- Closes the gear case of a hand-held pipe groover and carries the rear ends of its two shafts.
- Datum: the joint face with the body (x forward) and the drive shaft's axis.
- Rear ball bearing: sealed, 62 mm outside, x = −63.8 to −40, held both ways along the shaft. It lifts with 21 kN.
- Gear: 116.8 mm over its teeth, rear face at x = −28, with a 45 mm hub reaching back to x = −38.4. Pinion: 31.2 mm, rear face at x = −29, on an axis 70 mm away, 35° off vertical.
- Crank bushing on that axis: 15.875 mm outside, with a 22.2 × 3.2 mm flange seated at x = −32.4. The crank's 28.4 mm head starts at x = −42.5.
- Body: spigot 126.95 mm across, 2.5 mm high; five M5 threads, four at 71.5 mm radius and one beyond the pinion; a 4 mm dowel 95.6 mm from the axis. A pocket in its joint face, open to the outside, is 54.5 mm wide with 8 mm corner radii and runs from 70.5 to 112 mm above the axis.
- Tag: 50.8 × 23.5 mm, on the housing's flat side, held by two 2.5 mm drive pins 44 mm apart.
- The gears must stay meshed at 70 mm centres. Grit must stay out.
- 1,000 a year, for a tool carried by hand.

The shape is a closed shell with two bearing seats, which suits a sand casting in iron. Walls of 4.5 mm keep the weight down, and 1.5 to 2° of draft lets the pattern out.

The bearing's load acts 51.9 mm behind the joint: 21.3 kN × 51.9 mm = 1.1 kN·m, which tries to open the joint at the bottom. Three of the five screws therefore sit in the lower half, and sloping ribs run from the hub towards the four screws round the main circle.

The bearing goes in from the front against a lip of 55 mm bore, and a groove in front takes a standard circlip. Its seat and the crank bushing's are bored in one set-up, which holds the gears' centres.

The 127 mm recess alone centres the housing. The dowel hole is a slot, 4.05 by 5 mm, pointing at the recess, so the dowel sets only the angle and can't fight the spigot. The flange runs all round to shut the case.

The model, in FreeCAD:

```python
"""Gear housing."""

from math import acos, atan2, cos, degrees, hypot, radians, sin, tan
import FreeCAD as App
import Part
from FreeCAD import Vector

PLAY = 0.05
NIP = 0.02
MODULE = 2
GEAR_TEETH = 57
PINION_TEETH = 13
CENTRES, CRANK_ANGLE = MODULE * (GEAR_TEETH + PINION_TEETH) / 2, 125
CRANK_Y, CRANK_Z = CENTRES * cos(radians(CRANK_ANGLE)), CENTRES * sin(radians(CRANK_ANGLE))
PLATE_R = 76
LOBE_R = 32
BLEND_R = 3
SPIGOT_D = 127
SPIGOT_SEAT = 3
FLANGE_R, FLANGE_T, WALL_R, WALL, BACK_X = 77, 6.5, 66.5, 4.5, -35.5
HUB_R, HUB_X, CRANK_BOSS_R, CRANK_BOSS_X, CRANK_SPOT_D = 36.5, -69, 14, -42, 31  # the back of the housing
WAIST, WAIST_R = (-8.5, 87), 25  # the wall dips between gear and pinion, so that the flange shuts the case off from the pocket in the body's joint face
LOBE_RIB_T, LOBE_RIB_X, LOBE_RIB_R = 9, -33.5, 20.8
INSIDE_X, HOUSING_DRAFT, HOUSING_RIB_T, SPOT_D, SPOT_X = -31, 2, 6.5, 10, -6
BOLT_R, BOLT_ANGLES, LOBE_BOLT_R = 71.5, (55, 222, 270, 318), 27.5
DOWEL_ANGLE = 100
DOWEL_D = 4
DOWEL_SLOT_W, DOWEL_SLOT_L = DOWEL_D + PLAY, 5  # the slot points at the spigot, so that the dowel sets only the housing's angle
BALL_D = 62
BALL_X0 = -63.8
BALL_X1 = -40
BALL_LIP_D = 55
BORE_GROOVE_D, BORE_GROOVE_W = 65, 2.15  # DIN 472
BUSH_D = 15.875
BUSH_SEAT_X = -32.4
BUSH_SEAT_D = 24
TAG_X = -20.5
TAG_ALONG = 28
TAG_PINS = ((-22, 0), (22, 0))
DRIVE_PIN_D = 2.5


def polar(r, angle, about=(0, 0)):
    return about[0] + r * cos(radians(angle)), about[1] + r * sin(radians(angle))


CRANK = (CRANK_Y, CRANK_Z)
BOLTS = [*(polar(BOLT_R, a) for a in BOLT_ANGLES), polar(LOBE_BOLT_R, CRANK_ANGLE, CRANK)]
DOWEL = polar(LOBE_BOLT_R, DOWEL_ANGLE, CRANK)
DOWEL_SLOT_ANGLE = degrees(atan2(DOWEL[1], DOWEL[0]))


def belt(circles, at):
    """The outline of a belt round circles (x, y, r), taken anticlockwise; a circle of negative radius presses on its back."""
    if len(circles) == 1:
        x, y, r = circles[0]
        return Part.Wire(Part.makeCircle(r, Vector(at, x, y), Vector(1, 0, 0)))
    ways = [degrees(atan2(v - y, u - x) - acos((r - s) / hypot(u - x, v - y)))
            for (x, y, r), (u, v, s) in zip(circles, circles[1:] + circles[:1])]
    x, y, r = circles[-1]
    last = Vector(at, *polar(r, ways[-1], (x, y)))
    edges = []
    for (x, y, r), a, b in zip(circles, ways[-1:] + ways, ways):
        turn = (b - a) % 360 - 360 * (r < 0)
        start, middle, end = (Vector(at, *polar(r, angle, (x, y))) for angle in (a, a + turn / 2, b))
        edges += [Part.LineSegment(last, start).toShape(), Part.Arc(start, middle, end).toShape()]
        last = end
    return Part.Wire(edges)


def egg(r):
    """The circles of the housing's outline at radius r, with its lobe round the pinion."""
    return [(0, 0, r), (*CRANK, r - PLATE_R + LOBE_R)]


def dish(inset=0):
    """The circles of the outline of the housing's wall."""
    r = WALL_R - inset
    return [(0, 0, r), (*WAIST, WALL - WAIST_R - inset), (*CRANK, r - PLATE_R + LOBE_R)]


def drafted(circles, x0, x1, edge):
    """A belt's outline drawn out from x0 back to x1, narrowing by the draft, with its far edge rounded."""
    inset = abs(x1 - x0) * tan(radians(HOUSING_DRAFT))
    narrowed = [(x, y, r - inset) for x, y, r in circles]
    prism = Part.makeLoft([belt(circles, x0), belt(narrowed, x1)], True, True)
    far = min(prism.Faces, key=lambda f: f.CenterOfMass.x)
    return prism.makeFillet(edge, far.Edges)


def holes(x, spots, d, depth):
    """Tools for holes from x, forwards or, with a negative depth, to the rear."""
    return Part.makeCompound([Part.makeCylinder(d / 2, abs(depth), Vector(x, y, z), Vector(depth, 0, 0))
                              for y, z in spots])


def drafted_rib(corners, thickness, angle):
    """A rib of outline (x, y), of the given thickness at the back wall and thinner to the rear."""
    rear, fore = (thickness / 2 + (x - BACK_X) * tan(radians(angle)) for x in (HUB_X, 0))
    section = [Vector(x, -CENTRES, z)
               for x, z in ((HUB_X, -rear), (0, -fore), (0, fore), (HUB_X, rear), (HUB_X, -rear))]
    outline = [Vector(x, y, -thickness) for x, y in corners + corners[:1]]
    return (Part.Face(Part.makePolygon(outline)).extrude(Vector(0, 0, 2 * thickness))
            .common(Part.Face(Part.makePolygon(section)).extrude(Vector(0, 2 * CENTRES, 0))))


def housing_rib(angle, reach, x):
    """A sloping rib from the hub out to the back wall."""
    corners = [(HUB_X + 1, HUB_R - 4), (HUB_X + 1, HUB_R - 2), (x, reach), (INSIDE_X - 1, reach), (INSIDE_X - 1, HUB_R - 4)]
    rib = drafted_rib(corners, HOUSING_RIB_T, 1.5)
    sloping = [e for e in rib.Edges if 0.3 < abs(e.tangentAt(e.FirstParameter).x) < 0.95]
    return rib.makeFillet(1.5, sloping).rotated(Vector(0, 0, 0), Vector(1, 0, 0), angle)


def lobe_rib():
    """A short sloping rib from the crank's boss out to the edge of the lobe."""
    corners = [(CRANK_BOSS_X + 0.5, 0), (CRANK_BOSS_X + 0.5, CRANK_BOSS_R - 1.5), (LOBE_RIB_X, LOBE_RIB_R),
               (LOBE_RIB_X + 1, LOBE_RIB_R), (LOBE_RIB_X + 1, 0)]
    return (drafted_rib(corners, LOBE_RIB_T, HOUSING_DRAFT)
            .translated(Vector(0, CENTRES, 0)).rotated(Vector(0, 0, 0), Vector(1, 0, 0), CRANK_ANGLE))


def blended(body, rib, r):
    """Joins a rib to the body, with a fillet all along the line where they meet."""
    def on_both(edge):
        middle = Part.Vertex(edge.valueAt((edge.FirstParameter + edge.LastParameter) / 2))
        return all(middle.distToShape(part)[0] < 1e-3 for part in (rib, body))

    joined = body.fuse(rib)
    return joined.makeFillet(r, [edge for edge in joined.Edges if on_both(edge)])


def housing_room():
    """The room for the gears."""
    return drafted(dish(WALL), 0, INSIDE_X, 2)


def housing_casting():
    """The outside of the housing, solid."""
    housing = (
        drafted(egg(FLANGE_R), 0, -FLANGE_T, 2)
        .fuse(drafted(dish(), -FLANGE_T, BACK_X, BLEND_R))
        .fuse(drafted([(0, 0, HUB_R + 1)], BACK_X, HUB_X, BLEND_R))
        .fuse(drafted([(*CRANK, CRANK_BOSS_R)], BACK_X, CRANK_BOSS_X, 1))
    )
    for x in (-FLANGE_T, BACK_X):
        floor = next(f for f in housing.Faces
                     if isinstance(f.Surface, Part.Plane) and abs(f.CenterOfMass.x - x) < 0.01)
        outer = floor.OuterWire
        housing = housing.makeFillet(2, [edge for wire in floor.Wires if not wire.isSame(outer) for edge in wire.Edges])
    ribs = [housing_rib(angle, WALL_R - 3, BACK_X + 1) for angle in BOLT_ANGLES]
    for rib in (*ribs, housing_rib(CRANK_ANGLE, CENTRES - CRANK_BOSS_R + 2, CRANK_BOSS_X + 1)):
        housing = blended(housing, rib, 2)
    return housing.fuse(lobe_rib())


def tag_holes():
    """Tools for the drive pins' holes, in the housing's flat side, where the tag lies."""
    side = CRANK_ANGLE + degrees(acos((PLATE_R - LOBE_R) / CENTRES))
    pins = [Part.makeCylinder(DRIVE_PIN_D / 2, 3 * WALL, Vector(TAG_X + FLANGE_T + x, -2 * WALL, z), Vector(0, 1, 0))
            for z, x in TAG_PINS]
    return (
        Part.makeCompound(pins)
        .rotated(Vector(0, 0, 0), Vector(0, 0, 1), HOUSING_DRAFT)
        .translated(Vector(-FLANGE_T, WALL_R, -TAG_ALONG))
        .rotated(Vector(0, 0, 0), Vector(1, 0, 0), side)
    )


dowel_slot_ends = [(*polar(s * (DOWEL_SLOT_L - DOWEL_SLOT_W) / 2, DOWEL_SLOT_ANGLE, DOWEL), DOWEL_SLOT_W / 2)
                   for s in (-1, 1)]
dowel_slot = Part.Face(belt(dowel_slot_ends, 0)).extrude(Vector(-FLANGE_T, 0, 0))

result = (
    housing_casting()
    .cut(housing_room())
    .cut(holes(0, [(0, 0)], SPIGOT_D, -SPIGOT_SEAT))
    .cut(holes(HUB_X, [(0, 0)], BALL_LIP_D, -HUB_X))
    .cut(holes(BALL_X0, [(0, 0)], BALL_D - NIP, -HUB_X))
    .cut(holes(BALL_X1, [(0, 0)], BORE_GROOVE_D, BORE_GROOVE_W))
    .cut(holes(CRANK_BOSS_X, [CRANK], BUSH_D, -HUB_X))
    .cut(holes(BUSH_SEAT_X, [CRANK], BUSH_SEAT_D, -HUB_X))
    .cut(holes(0, BOLTS, 5.5, -FLANGE_T))
    .cut(dowel_slot)
    .cut(holes(CRANK_BOSS_X, [CRANK], CRANK_SPOT_D, HUB_X))
    .cut(holes(SPOT_X, BOLTS, SPOT_D, BACK_X))
    .cut(tag_holes())
    .removeSplitter()
)
Part.show(result)
```
